When the latch of a drive caddy lets go, its handle should swing out by itself and stay out. The handle turns 55 degrees on an upright 2.9 pin, the datum, and a spring round that pin has a room 8 high. One end can rest on a fixed wall 2.5 behind the pin's axis, to the left of it. The other can push on the inside of the handle's front, which, with the handle shut, lies about 9 in front of the axis and is free from 2.5 to the right to 18 to the left. The handle weighs nothing on the hinge's turn, so only friction resists. The product sells 300,000 a year.

A torsion coil on the pin needs no room of its own. I choose 0.6 stainless spring wire, wound by machine. With the handle shut its mean diameter is 4.0, which leaves 0.25 all round the pin. About 7.4 turns at 0.7 pitch stand 5.8 high, inside the 8 mm room.

Two straight legs leave the coil: 10 long to the fixed wall, and 14 long to the handle's front. The coil is left-handed, so closing the handle winds it tighter, the way a torsion spring should work.

With the handle shut it is wound by 75 degrees. The rate is 190,000 x 0.00636 / 93 = 13 N·mm per radian, so the torque is 13 x 1.31 = 17 N·mm, and the wire sees about 800 MPa. Fully open, 20 degrees of winding remain, so it still holds the handle out.

The model shows the spring with the handle shut, so it must not be wound to that shape. Free, its legs stand 32 + 75 = 107 degrees apart, and the coil has about 7.2 turns and a mean diameter of 4.1.

The model, in FreeCAD:

```python
"""Lever spring as it sits with the handle shut, wound by 75 degrees; this is not its free shape."""

import FreeCAD as App
import Part
from FreeCAD import Vector

TORSION_WIRE = 0.6
TORSION_R = 2
TORSION_PITCH = 0.7
TORSION_TURNS = 7
TORSION_LEGS, TORSION_SPREAD = (10, 14), (1.1, 30.7)
TORSION_WRAP = 360 * TORSION_TURNS + 180 - sum(TORSION_SPREAD)
TORSION_H = TORSION_PITCH * TORSION_WRAP / 360

ORIGIN, Z = Vector(0, 0, 0), Vector(0, 0, 1)

# The leg on the fixed wall, the coil round the pin, and the leg on the handle.
profile = Part.Wire(Part.Circle(Vector(TORSION_R, 0, 0), Vector(0, -1, 0), TORSION_WIRE / 2).toShape())
section = Part.Face(profile)
first = section.extrude(Vector(0, TORSION_LEGS[0], 0))
path = Part.Wire(Part.makeHelix(TORSION_PITCH, TORSION_H, TORSION_R, 0, True))
coil = path.makePipeShell([profile], True, True)
last = (
    section.extrude(Vector(0, -TORSION_LEGS[1], 0))
    .rotated(ORIGIN, Z, -TORSION_WRAP)
    .translated(Vector(0, 0, TORSION_H))
)

spring = first.fuse(coil).fuse(last).rotated(ORIGIN, Z, 90 - TORSION_SPREAD[0])

result = spring
Part.show(result)
```
